A washing machine that hangs in front of glass has a plastic hood round its brush. Design the rail that holds one edge of this hood and ties the frame's ends together.

- Datum: the rail's middle. The posts at its ends have their inner faces at ±1,020 mm.
- The hood lies flat on its upper or lower face, held by vertical M6 screws at ±190, ±570, ±699.5 and ±959.5 mm.
- Cross tubes, 30 mm square, meet its outward face at ±435 and ±885 mm, and on the upper of the two rails also at ±160 mm.
- When the machine hangs, each end post pulls down with up to 250 N. Count only the tubes at ±160 mm as support.
- The glass is 70 mm from the rail's centre line; keep at least 40 mm clear.
- Outdoors, wet. Yearly need: 40.

Eight screws, up to six cross tubes and two end posts all want flat faces, which points to square tube. Mild steel S235 is sawn, drilled, welded into the frame and then coated.

The critical section is the screw hole at 190 mm, because vertical holes cut the walls that bending loads most. The end post's 250 N acts 830 mm away, so 208 N m works on about 1,480 mm³: 140 MPa, with yield at 235. A 25 mm tube of the same 2 mm wall would come to about 229 MPa and leave no margin. I choose 30 x 30 x 2, which also matches the cross tubes.

Its face then stands 55 mm off the glass. The length is 2,040 mm between the posts. The 6.6 mm holes go through both walls, so each screw takes a nut on the far side.

The part in CadQuery (millimetres):

```python
"""Wall rail."""

import cadquery as cq

SIDES = (-1, 1)
TUBE = 30
TUBE_WALL = 2
HALF_TUBE = TUBE / 2
CLEAR = {4: 4.5, 5: 5.5, 6: 6.6, 8: 9, 10: 11, 12: 13.5}  # ISO 273, medium
END_Y = 1035
RAIL_END = END_Y - HALF_TUBE
HOOD_JOINT_Y = 637.5
HOOD_GAP = 3
HOOD_MIDDLE_SCREWS, HOOD_END_SCREWS = (-570, -190, 190, 570), (-130, 130)
HOOD_END_LENGTH = RAIL_END - HOOD_JOINT_Y - HOOD_GAP / 2
HOOD_END_Y = RAIL_END - HOOD_END_LENGTH / 2
HOOD_SCREW_YS = sorted([*HOOD_MIDDLE_SCREWS, *[s * HOOD_END_Y + y for s in SIDES for y in HOOD_END_SCREWS]])


def rounded_bar(start, end, size, radius):
    return (
        cq.Workplane("YZ", origin=(start, 0, 0))
        .rect(size, size)
        .extrude(end - start)
        .edges("|X")
        .fillet(radius)
    )


def square_tube(start, end, size=TUBE, wall=TUBE_WALL):
    """Square tube along x."""
    bore = rounded_bar(start, end, size - 2 * wall, wall)
    return rounded_bar(start, end, size, 2 * wall).cut(bore)


rail = (
    square_tube(-RAIL_END, RAIL_END)
    .faces(">Z")
    .workplane(origin=(0, 0, 0))
    .pushPoints([(y, 0) for y in HOOD_SCREW_YS])
    .hole(CLEAR[6])
)

result = rail
```
